Body of a small planetary gearhead, between a machine plate and its motor. Heights run forward from the mounting face, angles from +x.

- Plate: four M4 on a 31 mm square, 7 mm engaged; 26 mm bore, in which the bearing cap centres; 42 mm square frame.
- Two bearings, 16 mm outside, 5 wide, rear faces at 0 (fixed) and −11.2 (sliding). Snap ring for a 16 mm bore, 1.2 thick, from −1.4; a 0.2 mm shim lies between it and the fixed bearing.
- A 26 mm bearing cap sits at +3 on three M2.5 screws, 21 mm circle, first at 90°.
- Ring gear, 36.98 × 9 mm, from −24.5 to −15.5; the motor's 36.98 mm spigot follows. Joint at −27.5.
- Three M2.5 × 25 screws from the front, 32 mm circle, first at 30°, enter threads from −24.5. A 2.5 mm dowel shares their circle at 90°.
- A 21 mm carrier turns between −15.6 and −11.6.
- Loads: 73 N across the shaft at +28, 50 N rearward, 1.35 N m on the ring.
- Dry air; 5,000 a year.

Bearings, gear and motor must share one axis, inside a square body with many hollows. At 5,000 a year that suits a die casting in A380.

- Ring seat, both bearing seats and the snap-ring groove are turned from behind in one chucking, so they are coaxial.
- The front seat is 15.995 mm, to hold its outer ring. The rear one is 16.008 mm, so that its ring slides.
- The 37 mm ring seat leaves walls of about 2.4 mm at the flats.
- Six cored pockets keep the section even. The 5 mm ribs between them carry the long screws and the dowel.
- Screw heads seat 4 mm below the face, clear of the plate. A 25 mm screw then reaches −29, with 4.5 mm of thread engaged.
- The M4 threads are 8 mm deep.
- Outer sides lean 0.6° and most cores 2 to 3°, to leave the die. Flat located faces have 0.4 mm of stock.

CAD program (build123d, mm):

```python
"""Gear housing. Die casting with the mounting face at z = 0."""

from math import cos, radians, sin, tan
from build123d import *

frame = 42
corner_d = 54
bolt_square = 31
housing_length = 27.5
housing_draft = 0.6  # the sides lean in toward the mounting face
core_draft = 3
skin = 0.4  # machining stock on the castings
lead_in = 0.3
cast_fillet = 0.8
threads = {2: (0.4, 1.6, 2.2), 2.5: (0.45, 2.05, 2.9), 3: (0.5, 2.5, 3.4), 4: (0.7, 3.3, 4.5)}
drill_point = 118
mount_thread, mount_mouth = 4, 4.4
mount_depth = 8
mount_drill_depth = 10
field_d, field_depth = 38, 0.5
neck_d, neck_height = 25.5, 3
screw_thread, screw_mouth, screw_pocket_d = 2.5, 2.7, 5
boss_screw_circle = 21
boss_screw_angle = 90
boss_tap_depth = 7
boss_drill_depth = 8.5
gear_screw_circle, gear_screw_angle = 32, 30
gear_screw_z = -4
ring_d, ring_width, ring_z = 37, 9, -24.5
dowel_d = 2.5
dowel_angle = 90
dowel_hole_depth = 4
press = 0.02  # on the diameter, for the dowel in its reamed hole
seat_play = 0.008  # 16 +0.002/+0.014, in which an outer ring slides
seat_press = 0.005  # 16 +0.002/-0.010, for the outer ring that locates the output
output_bearing = (8, 16, 5)  # 688 ZZ
outer_bearing_z = 0
shim_t = 0.2
snap_t = 1.2
snap_groove_d = 16.5
snap_groove_width = 1.3
sliding_seat_d = output_bearing[1] + seat_play
fixed_seat_d = output_bearing[1] - seat_press
chamber_d, hub_d, hub_z, cores_meet_z, pocket_d, pocket_z, rib_width = 27, 25, -11, -4, 35, -5, 5
corner_core_d, corner_core_circle, corner_core_depth, mount_core_d = 5, 45, 14, 3.1
ring_front_z = ring_z + ring_width
snap_z = outer_bearing_z - shim_t - snap_t


def polar(r, angle):
    return r * cos(radians(angle)), r * sin(radians(angle))


def spaced(d, count, first):
    return [polar(d / 2, first + 360 * k / count) for k in range(count)]


bolt_spots = [(x * bolt_square / 2, y * bolt_square / 2) for x, y in ((1, 1), (-1, 1), (-1, -1), (1, -1))]
boss_screw_spots = spaced(boss_screw_circle, 3, boss_screw_angle)
gear_screw_spots = spaced(gear_screw_circle, 3, gear_screw_angle)
dowel_spot = polar(gear_screw_circle / 2, dowel_angle)
corner_core_spots = spaced(corner_core_circle, 4, 45)


def half_section(*points):
    """The (radius, z) outline of a turned shape."""
    with BuildSketch(Plane.XZ) as section:
        Polygon(*points, align=None)
    return section.sketch


def frame_outline(z, corners):
    with BuildSketch(Plane.XY.offset(z)) as outline:
        Rectangle(frame, frame)
        Circle(corners / 2, mode=Mode.INTERSECT)
    return outline.sketch


def discs(z, d, spots=((0, 0),)):
    with BuildSketch(Plane.XY.offset(z)) as pattern:
        with Locations(*spots):
            Circle(d / 2)
    return pattern.sketch


def drilled(d, depth, mouth, thread=None, thread_depth=0):
    """The room of a countersunk hole that runs down from z = 0 and ends in the drill's point."""
    r, top = d / 2, (thread or d) / 2
    step = [(top, -thread_depth), (r, -thread_depth)] if thread else []
    with BuildPart() as room:
        revolve(half_section((0, 0), (mouth / 2, 0), (top, top - mouth / 2), *step, (r, -depth),
                             (0, -depth - r / tan(radians(drill_point / 2)))), Axis.Z)
    return room.part


machined = True

back, face = -housing_length - skin, -field_depth
seat_r, sliding_r, fixed_r, bore_core_d = ring_d / 2, sliding_seat_d / 2, fixed_seat_d / 2, output_bearing[1] - 1.5 * skin
with BuildPart() as housing:
    extrude(frame_outline(back, corner_d), skin - back, taper=housing_draft)
    extrude(discs(skin, field_d), face - skin, taper=10, mode=Mode.SUBTRACT)
    extrude(discs(face, neck_d), neck_height + skin - face, taper=2)
    fillet([e for e in housing.edges().filter_by(GeomType.CIRCLE).filter_by_position(Axis.Z, face, face) if e.radius < field_d / 2 - 1], 0.5)
    # Cores: ring gear seat, carrier chamber and bearing bore
    floor = ring_front_z - skin
    extrude(discs(back, ring_d - 1.5 * skin), floor - back, taper=2, mode=Mode.SUBTRACT)
    extrude(discs(floor, chamber_d), hub_z - floor, taper=core_draft, mode=Mode.SUBTRACT)
    extrude(discs(hub_z, bore_core_d), cores_meet_z - hub_z, taper=core_draft, mode=Mode.SUBTRACT)
    extrude(discs(neck_height + skin, bore_core_d), cores_meet_z - neck_height - skin, taper=core_draft, mode=Mode.SUBTRACT)
    # Six pockets between the ribs that carry the screws and the dowel
    with BuildSketch(Plane.XY.offset(floor)) as pockets:
        Circle(pocket_d / 2)
        Circle(hub_d / 2, mode=Mode.SUBTRACT)
        with PolarLocations(gear_screw_circle / 2, 6, gear_screw_angle):
            Rectangle(pocket_d - hub_d, rib_width, mode=Mode.SUBTRACT)
        fillet(pockets.vertices(), 1.5)
    extrude(amount=pocket_z - floor, taper=core_draft, mode=Mode.SUBTRACT)
    fillet(housing.edges(Select.LAST).group_by(Axis.Z)[-1], cast_fillet)
    extrude(discs(back, corner_core_d, corner_core_spots), corner_core_depth + skin, taper=2.5, mode=Mode.SUBTRACT)
    extrude(discs(skin, mount_core_d, bolt_spots), -mount_depth - skin, taper=2, mode=Mode.SUBTRACT)
    if machined:
        # Turned from behind in one chucking: joint face, ring gear seat, both bearing seats and the snap ring's groove
        groove_r, groove_end = snap_groove_d / 2, snap_z + snap_groove_width
        revolve(half_section((0, back), (corner_d, back), (corner_d, -housing_length), (seat_r + lead_in, -housing_length),
                             (seat_r, lead_in - housing_length), (seat_r, ring_front_z), (sliding_r + lead_in, ring_front_z),
                             (sliding_r + lead_in, hub_z), (sliding_r, hub_z + lead_in), (sliding_r, snap_z), (groove_r, snap_z),
                             (groove_r, groove_end), (fixed_r, groove_end), (fixed_r, neck_height), (0, neck_height)), Axis.Z, mode=Mode.SUBTRACT)
        # Turned from the front: mounting face, neck and the mouth of the bore
        revolve(half_section((neck_d / 2 + 1, 0), (corner_d, 0), (corner_d, neck_height + 1), (0, neck_height + 1), (0, neck_height - lead_in),
                             (fixed_r, neck_height - lead_in), (fixed_r + lead_in, neck_height), (neck_d / 2 + 1, neck_height)), Axis.Z, mode=Mode.SUBTRACT)
        with Locations(*bolt_spots):
            add(drilled(threads[mount_thread][1], mount_drill_depth, mount_mouth, mount_thread, mount_depth), mode=Mode.SUBTRACT)
        with Locations(*((x, y, neck_height) for x, y in boss_screw_spots)):
            add(drilled(threads[screw_thread][1], boss_drill_depth, screw_mouth, screw_thread, boss_tap_depth), mode=Mode.SUBTRACT)
        with Locations(*gear_screw_spots):
            CounterBoreHole(threads[screw_thread][2] / 2, screw_pocket_d / 2, -gear_screw_z, -floor)
        with Locations(Location((*dowel_spot, ring_front_z), (180, 0, 0))):
            add(drilled(dowel_d - press, dowel_hole_depth, dowel_d + 2 * lead_in), mode=Mode.SUBTRACT)

result = housing.part
```
